Equipment rails hang below a quadcopter's body, but the belly is only a 2 mm plastic shell. At four points the load must pass through it to the metal deck inside, without crushing the shell or letting water in.

Use the belly's outer face as zero, upward positive. The deck's underside is at 35 mm. A rail clamp's flat foot bears at zero. An M4 screw runs from the deck down into that clamp and is tightened to 2.5 kN. The shell has a 7.2 mm hole, with a recess in its outer face, 9.6 mm across and 0.75 mm deep, for an O-ring of 7 x 1 mm. The ring must stay squeezed against the clamp's foot, so the shell mustn't lift away from it.

In a hard landing the rails pull with about 90 N at each point. Need: 1,200 a year.

The screw's preload is the real load here; 90 N from the rails is small beside it. A post between deck and clamp carries that preload past the plastic.

It is turned from 6061-T6 bar, 35 mm long, so it ends level with the belly's outer face. The outside is 7 mm, to suit shell and O-ring, and the bore is 4.5 mm for the M4 screw. That leaves 22.6 mm², and 2,500 / 22.6 = 111 MPa, less than half of yield.

A collar of 10 mm, 1.5 mm thick, starts 2 mm above the lower end, directly on the shell's inner face. It keeps the shell down, so the ring stays squeezed between its recess and the clamp's foot.

Collar and ends are turned on one axis. The 2 mm below the collar is the size to hold, because the seal depends on it.

The model, in CadQuery:

```python
"""Hanger post."""

import cadquery as cq

CLEAR = {2: 2.4, 3: 3.4, 4: 4.5}
WALL = 2
BELLY = ((0, 0), (-31, 1.1), (-36, 2.8), (-56, 17), (-59, 23))  # z, and how far the outline is set in
FLOOR = BELLY[-1][0]
DECK_GAP, DECK_T = 45, 1.5
DECK = DECK_GAP / 2 + DECK_T
HANGER_D = 7


def lathe(points):
    """Revolves (radius, z) points about z."""
    return cq.Workplane("XZ").polyline(points).close().revolve(360, (0, 0, 0), (0, 1, 0))


HANGER_L = -FLOOR - DECK
HANGER_POST = [
    (HANGER_D / 2, 0),
    (HANGER_D / 2, WALL),
    (5, WALL),
    (5, WALL + 1.5),
    (HANGER_D / 2, WALL + 1.5),
    (HANGER_D / 2, HANGER_L),
    (CLEAR[4] / 2, HANGER_L),
    (CLEAR[4] / 2, 0),
]

result = lathe(HANGER_POST)
```
